Each wheel shaft of a sewer crawler leaves the pressurised hull through one of these, which carries the shaft's bearing and seals and must come out from outside with the shaft in it; 120 are needed a year. Taking the hull's seat face as zero and outward as positive, it fits a 38 mm H7 bore in a wall at least 9 mm thick, with four M3 threads on a 46 mm circle. It holds a 6001 bearing (12 x 28 x 8) from -7.6 to 0.4 with a 28 mm bore circlip behind it, and two shaft seals, 17 x 28 x 5 against 1 bar of gas and 17 x 30 x 5 against sewage, on a shaft track from 0.4 to 11.6. The turning wheel leaves a 60 mm space out to 8 mm and a 37 mm space from there to 12.5; a knock puts 680 N on the bearing.

Everything here is concentric, so the part is turned from 6061-T6 and hard anodised, in two chuckings: the snout with the seal seats first, then the spigot and bearing seat.

A web 1.1 mm thick with a 25 mm bore parts the two sides. The bearing stops against it from inside and is kept by the circlip. The seals go in from outside, into stepped seats of 28 and 30 mm, with 0.5 mm between them for grease.

The spigot is 11 mm long. Its O-ring groove lies from -6 to -3.3, well inside the hull's wall, and leaves 3.5 mm of metal over the bearing. The knock presses the seat with only 680/(28 x 8) = 3 MPa.

The flange is 54 mm across and 3 mm thick, so its screw heads stay within the wheel's 60 mm space. The 35 mm snout ends at 12 mm, with 1 mm of air round it and 0.5 before it.

The part in CadQuery (millimetres):

```python
"""Cartridge."""

import cadquery as cq

CLEAR = {2: 2.4, 2.5: 2.9, 3: 3.4, 4: 4.5, 5: 5.5}
LEAD_IN = 0.5
EDGE = 0.4
WHEEL_BEARING = {"bore": 12, "outside": 28, "width": 8, "inner_ring": 17.1, "shoulder": 25}  # 6001
OUTER_RING_PLAY = 0.01
GLAND_W = 2.7
GLAND_DEPTH = 1.5
SPIGOT_PLAY = 0.04  # H7/g6
SPIGOT_D, SPIGOT_L = 38, 11
SPIGOT_GLAND_Z = -6
FLANGE_D, FLANGE_T, FLANGE_PCD = 54, 3, 46
SNOUT_D, SNOUT_L = 35, 12
BORE_GROOVE_D = 29.4
BORE_GROOVE_W = 1.3
BORE_GROOVE_EDGE = 2.1
BEARING_Z = BORE_GROOVE_EDGE + BORE_GROOVE_W - SPIGOT_L
SEAL_OD = 30
GAS_SEAL_OD = 28
SEAL_W = 5
GREASE_GAP = 0.5
SEAL_Z = SNOUT_L - SEAL_W
GAS_SEAL_Z = SEAL_Z - GREASE_GAP - SEAL_W


def section(corners):
    """The half section (radius, z) of a round piece, ready to revolve about z."""
    return cq.Workplane("XZ").polyline(corners).close()


def ring_groove(root_d, z, width):
    """The section of a groove round a spigot or shaft."""
    return section([(root_d / 2, z), (root_d, z), (root_d, z + width), (root_d / 2, z + width)])


SPIGOT_R = (SPIGOT_D - SPIGOT_PLAY) / 2
CARTRIDGE_SPIGOT = [(SPIGOT_R - LEAD_IN, -SPIGOT_L), (SPIGOT_R, LEAD_IN - SPIGOT_L), (SPIGOT_R, 0), (FLANGE_D / 2, 0)]
CARTRIDGE_SNOUT = [(SNOUT_D / 2 - LEAD_IN, SNOUT_L), (SNOUT_D / 2, SNOUT_L - LEAD_IN), (SNOUT_D / 2, FLANGE_T), (FLANGE_D / 2 - EDGE, FLANGE_T), (FLANGE_D / 2, FLANGE_T - EDGE)]
BEARING_SEAT_R = (WHEEL_BEARING["outside"] + OUTER_RING_PLAY) / 2
WEB_R, WEB_Z = WHEEL_BEARING["shoulder"] / 2, BEARING_Z + WHEEL_BEARING["width"]
CARTRIDGE_INNER_SEAT = [(BEARING_SEAT_R + EDGE, -SPIGOT_L), (BEARING_SEAT_R, EDGE - SPIGOT_L), (BEARING_SEAT_R, WEB_Z), (WEB_R, WEB_Z)]
CARTRIDGE_OUTER_SEAT = [(SEAL_OD / 2 + LEAD_IN, SNOUT_L), (SEAL_OD / 2, SNOUT_L - LEAD_IN), (SEAL_OD / 2, SEAL_Z), (GAS_SEAL_OD / 2 + EDGE, SEAL_Z),
                        (GAS_SEAL_OD / 2, SEAL_Z - EDGE), (GAS_SEAL_OD / 2, GAS_SEAL_Z), (WEB_R, GAS_SEAL_Z)]

cartridge = section(
    CARTRIDGE_SPIGOT + CARTRIDGE_SNOUT[::-1] + CARTRIDGE_OUTER_SEAT + CARTRIDGE_INNER_SEAT[::-1]
).revolve(360, (0, 0, 0), (0, 1, 0))
cartridge = cartridge.cut(
    ring_groove(SPIGOT_D - 2 * GLAND_DEPTH, SPIGOT_GLAND_Z, GLAND_W).revolve(360, (0, 0, 0), (0, 1, 0))
)
# the circlip's groove
cartridge = cartridge.cut(
    cq.Workplane("XY", origin=(0, 0, BEARING_Z)).circle(BORE_GROOVE_D / 2).extrude(-BORE_GROOVE_W)
)
cartridge = (
    cartridge.copyWorkplane(cq.Workplane("XY", origin=(0, 0, FLANGE_T)))
    .polarArray(FLANGE_PCD / 2, 45, 360, 4)
    .hole(CLEAR[3])
)

result = cartridge
```
